Two of these foils, stacked, seal the stem of a purge valve from argon, helium, nitrogen or oxygen at up to 17.2 bar, flex each time the valve is shut, and must lift the stem's button again when it opens. They lie in a 22.7 mm nest over a 20 mm opening, where a bonnet's land of 20.2 to 21.4 mm diameter pinches their rims with 9.6 kN; with the upper foil's rim face as zero, the button's crowned face rests at 0.8 mm and is driven down 0.5 mm, and the bonnet's underside rises as a cone from zero at 20.2 mm diameter to 0.75 mm at 10 mm. Expect −26 to 74 °C, a helium leak test and no grease; 2,000 are needed a year.

The foil is both seal and return spring, so it has to flatten without yielding. I use C-22 strip, cold-rolled to a yield of at least 1,200 MPa, blanked and pressed, then heat-set. Strip this hard takes only a shallow form.

- **Dome:** 0.8 mm high over a 20 mm span, a radius of (10² + 0.8²) / 1.6 = 63 mm. The button presses it down 0.5 mm, so 0.3 mm of dome remains and it springs back. It also lies just under the bonnet's cone, which backs it against gas pressure.
- **Thickness:** 0.12 mm. The dome curves both ways, so with a Poisson's ratio of 0.3 bending it flat costs about 206,000 × 0.06 / (63 × (1 − 0.3)) = 280 MPa. One foil of 0.24 mm would see twice that, which is why two are stacked. With stretching included I estimate a peak of 890 MPa, still to be tested.
- **Rim:** flat and 1.25 mm wide, out to 22.5 mm. It covers the whole clamping land and drops into the nest with 0.1 mm all round.

CAD program (CadQuery, mm):

```python
"""Valve diaphragm, dome up. z = 0 is the rim's underside; on the upper foil the brief's zero is the rim's top, z = 0.12."""

import math

import cadquery as cq

DOME_D = 22.5
DOME_SPAN = 20
DOME_H = 0.8
DOME_T = 0.12

# Sphere of the dome's underside, centred on the axis
dome_r = ((DOME_SPAN / 2) ** 2 + DOME_H**2) / (2 * DOME_H)
centre_z = DOME_H - dome_r
top_r = dome_r + DOME_T

# Where the top of the dome meets the top of the flat rim
top_x = math.sqrt(top_r**2 - (DOME_T - centre_z) ** 2)


def arc_point(x, radius):
    """Point of a dome arc at distance x from the axis."""
    return (x, centre_z + math.sqrt(radius**2 - x**2))


# Half section of the foil, revolved about the dome's axis
result = (
    cq.Workplane("XZ")
    .moveTo(0, DOME_H)
    .threePointArc(arc_point(DOME_SPAN / 4, dome_r), (DOME_SPAN / 2, 0))
    .lineTo(DOME_D / 2, 0)
    .lineTo(DOME_D / 2, DOME_T)
    .lineTo(top_x, DOME_T)
    .threePointArc(arc_point(top_x / 2, top_r), (0, DOME_H + DOME_T))
    .close()
    .revolve(360, (0, 0, 0), (0, 1, 0))
)
```
